Spray hoses run under the arms of a drone, and we need a bracket that hangs them from the arm, a 30 mm tube. The hose line lies 34 mm below the tube's axis, parallel to it. At three places the bracket only guides a 6 mm hose, which must be free to slide as the arm folds. At two places, 20 mm apart, it has to grip the 13 mm barrels of a plastic hose tee, one on each side of the tee's branch. The tee is under 3.5 bar and may push or pull with up to 20 N. One bracket for both jobs, please. It goes on over the end of the tube before the motor is fitted, and must not mark the tube. Water, sun and pesticide reach it. Five per aircraft makes 1,000 a year.

Both jobs fit one shape: a ring for the tube and an eye for the hose, joined by a waist. A 2 mm slit runs from ring to eye, so a single M3 screw across the waist closes both at once. The eye's bore is 13 mm. It grips the tee's barrel, and a 6 mm hose has 7 mm to spare in it and slides freely.

I mould it in nylon 6, which bends enough to close and is soft enough not to mark the tube. It must be a black, UV-stabilised grade, as plain nylon turns brittle in the sun. Ring and eye both have 2.5 mm walls, and each half of the waist is 2.5 mm too, so the moulding cools evenly. It is 7 mm wide and lies flat in the mould, with 0.6° of draft from the middle to each side, so no slides are needed.

The screw sits 21.8 mm below the tube's axis, where the waist leaves a flat for its head and nut. Its 3.2 mm hole runs across the mould's opening direction, so it is drilled afterwards in a jig.

CAD program (FreeCAD, mm):

```python
"""Hose ring. Clamps on the arm tube, which lies along z; the eye hangs at -y."""

import math

import FreeCAD as App
import Part
from FreeCAD import Vector

TUBE_D = 30
RING_D, RING_W, EYE_AT, EYE_BORE, EYE_D, WAIST_W, WAIST_SLIT, RING_SCREW_AT = 35, 7, 34, 13, 18, 7, 2, 21.8
BOARD_HOLE = 3.2
ALONG_X = Vector(1, 0, 0)


def outline(ring_r, eye_r, half_w, z):
    """Circle at the tube and circle at the eye, joined by a straight waist."""
    ring_y = -math.sqrt(ring_r**2 - half_w**2)
    eye_y = -EYE_AT + math.sqrt(eye_r**2 - half_w**2)
    ring_right, ring_left = Vector(half_w, ring_y, z), Vector(-half_w, ring_y, z)
    eye_right, eye_left = Vector(half_w, eye_y, z), Vector(-half_w, eye_y, z)
    return Part.Wire([
        Part.Arc(ring_right, Vector(0, ring_r, z), ring_left).toShape(),
        Part.LineSegment(ring_left, eye_left).toShape(),
        Part.Arc(eye_left, Vector(0, -EYE_AT - eye_r, z), eye_right).toShape(),
        Part.LineSegment(eye_right, ring_right).toShape(),
    ])


def ring_moulding():
    outer, inner = [], []
    for z in (-RING_W / 2, 0, RING_W / 2):
        draft = abs(z) * math.tan(math.radians(0.6))
        outer.append(outline(RING_D / 2 - draft, EYE_D / 2 - draft, WAIST_W / 2 - draft, z))
        inner.append(outline(TUBE_D / 2 + draft, EYE_BORE / 2 + draft, WAIST_SLIT / 2 + draft, z))
    return Part.makeLoft(outer, True, True).cut(Part.makeLoft(inner, True, True))


moulding = ring_moulding()
screw_hole = Part.makeCylinder(BOARD_HOLE / 2, 2 * WAIST_W, Vector(-WAIST_W, -RING_SCREW_AT, 0), ALONG_X)

result = moulding.cut(screw_hole)
Part.show(result)
```
